The robot's base has a window where the supply enters. Design the part that closes it and carries three connectors. Measure x from the window's centre line and y up from the floor.

- Window: 170 x 76 mm, centred at y 70, in a flat face 240 wide and 138 high.
- Threads in that face: M6 at x 0 and ±94, y 23 and 117. A rubber gasket lies between.
- Power socket: flange 113 x 43, body 85 x 35 passing through, four M4 screws on 103 x 32 that reach 5 mm beyond the flange.
- Signal socket and air fitting: each has an M20 x 1.5 male thread, with hexagons of 25 and 24 mm.

All three bodies reach up to 14 mm behind their flanges, so they must lie within the window. The base holds air at up to 0.1 bar, and plugs are pulled by hand. The booth is dusty and damp. We need 200 a year.

The pressure is mild: 0.01 N/mm² x 170 x 76 = 129 N over six screws. What sets the thickness is thread. I choose 4 mm S235 sheet, which gives the M4 screws 5.7 turns and the M20 x 1.5 fittings 2.7, so no loose nuts are needed inside the base.

The plate is 206 x 112 mm and overlaps the window by 18 mm on every side, which leaves a sealing band with the M6 holes in it. These are 6.6 mm.

The power socket goes to the left, with its 86 x 36 cut-out centred at x -26, y 70. Its flange leaves 54 mm to the window's right edge. Two hexagons side by side need 57 mm over their corners, so I stagger them: signal at (50, 88), air at (62, 54).

Laser cutting makes the outline and openings in one pass. The threads are tapped in a jig, and zinc plating protects the steel from the damp.

The part in build123d (millimetres):

```python
"""Connector plate."""

from build123d import *

def grid_of(xs, ys):
    return [(x, y) for x in xs for y in ys]


WINDOW_AT = (0, 70)
CONNECTOR_PLATE = (206, 112, 4)
CONNECTOR_SCREWS = grid_of((-94, 0, 94), (WINDOW_AT[1] - 47, WINDOW_AT[1] + 47))
POWER_AT, SIGNAL_AT, PURGE_AT = (-26, 70), (50, 88), (62, 54)
POWER_CUTOUT = (86, 36)
POWER_SCREWS = grid_of((POWER_AT[0] - 51.5, POWER_AT[0] + 51.5), (POWER_AT[1] - 16, POWER_AT[1] + 16))
ON_TOP, HANGING = (Align.CENTER, Align.CENTER, Align.MIN), (Align.CENTER, Align.CENTER, Align.MAX)


def level(z):
    return Plane.XY.offset(z)


def rounded(plane, at, size, radius):
    with BuildSketch(plane) as sketch, Locations(at):
        RectangleRounded(size[0], size[1], radius)
    return sketch.sketch


def holes(plane, spots, diameter, depth, counterbore=None):
    """Holes that go depth into the plane's face, or out of it if negative; counterbore is (diameter, depth)."""
    with Locations(plane), Locations(*spots):
        for across, deep in [(diameter, abs(depth)), *([counterbore] if counterbore else [])]:
            Cylinder(across / 2, deep, align=HANGING if depth > 0 else ON_TOP, mode=Mode.SUBTRACT)


thick = CONNECTOR_PLATE[2]
with BuildPart() as plate:
    extrude(rounded(Plane.XY, WINDOW_AT, CONNECTOR_PLATE, 6), thick)
    extrude(rounded(Plane.XY, POWER_AT, POWER_CUTOUT, 3), thick, mode=Mode.SUBTRACT)
    holes(level(thick), CONNECTOR_SCREWS, 6.6, thick)
    holes(level(thick), POWER_SCREWS, 4, thick)
    holes(level(thick), [SIGNAL_AT, PURGE_AT], 20, thick)  # M20 x 1.5

result = plate.part
```
